An operator sets up a driverless vehicle at a panel in its side door. Design the plate that holds the controls behind the door's opening. Twenty a year.

Datum: the lower left of four M6 studs on the door's back, seen from outside.
- Studs at (0, 0), (275, 0), (0, 435) and (275, 435) mm.
- Door opening from x = 15 to 275 and y = 14.5 to 419.5 mm. All controls must show within it.
- Touch terminal, upright: bezel 130 x 200 mm, body needs 120 x 166; two countersunk M4x12 screws from the front, 186 mm apart vertically.
- Button panel, upright: bezel 110 x 170 mm, body needs 100 x 136; the same screws, 156 mm apart.
- Emergency stop: 22.5 mm hole, 40 mm head, fixed by a nut behind. It must be apart from the other buttons.
- Hard presses by hand; indoor dust.

Three controls share an opening 260 mm wide and 405 high. The terminal and the button panel stack on the left, centred at (85, 310) and (75, 110), with 15 mm between their bezels. That leaves the upper right for the emergency stop at (220, 375), well away from the other buttons and not hidden by either bezel.

The plate is 301 x 461 mm, 13 mm beyond the studs all round, so it overlaps the opening on every side. Four 7 mm holes go over the M6 studs.

Thickness follows from the small screws. They come from the front, so the plate is tapped for them, and 5 mm gives M4 seven turns. In 2 mm sheet it would be fewer than three, and each screw would need a nut behind. The same 5 mm stands up to hard presses on the stop button.

Mild steel S235 is laser-cut, then the four M4 holes are tapped.

CAD program (CadQuery, mm):

```python
"""Control plate, seen from outside: x to the right, y up, front face at z = 5.

The lower left stud, the datum of the brief, is at (-70, 185) here.
"""

import math
import cadquery as cq

PANEL_T = 5
PANEL_STUDS = [(y, z) for y in (-70, 205) for z in (185, 620)]
TERMINAL_AT, TERMINAL = (15, 495), (200, 130)
BUTTONS_AT, BUTTONS = (5, 295), (170, 110)
BAY_STOP_AT = (150, 560)  # the operator's emergency stop
BUTTON_HOLE = 22.5


def polar(diameter, count, start=0):
    return [(diameter / 2 * math.cos(a), diameter / 2 * math.sin(a)) for a in (math.radians(start + k * 360 / count) for k in range(count))]


def flush_seat(size, at, turn=0):
    """Cutter for the cut-out and two M4 holes of a flush unit."""
    return (
        cq.Workplane("XY")
        .rect(size[0] - 34, size[1] - 10)
        .extrude(PANEL_T)
        .edges("|Z")
        .fillet(3)
        .pushPoints(polar(size[0] - 14, 2))
        .circle(4 / 2)
        .extrude(PANEL_T)
        .rotate((0, 0, 0), (0, 0, 1), turn)
        .translate((*at, 0))
    )


def bay_plate_blank():
    (y0, z0), (y1, z1) = PANEL_STUDS[0], PANEL_STUDS[-1]
    return (
        cq.Workplane("XY")
        .moveTo((y0 + y1) / 2, (z0 + z1) / 2)
        .rect(y1 - y0 + 26, z1 - z0 + 26)
        .extrude(PANEL_T)
        .edges("|Z")
        .fillet(6)
        .pushPoints(PANEL_STUDS)
        .circle(7 / 2)
        .cutBlind(PANEL_T)
    )


result = (
    bay_plate_blank()
    .cut(flush_seat(TERMINAL, TERMINAL_AT, 90))
    .cut(flush_seat(BUTTONS, BUTTONS_AT, 90))
    .pushPoints([BAY_STOP_AT])
    .circle(BUTTON_HOLE / 2)
    .cutBlind(PANEL_T)
)
```
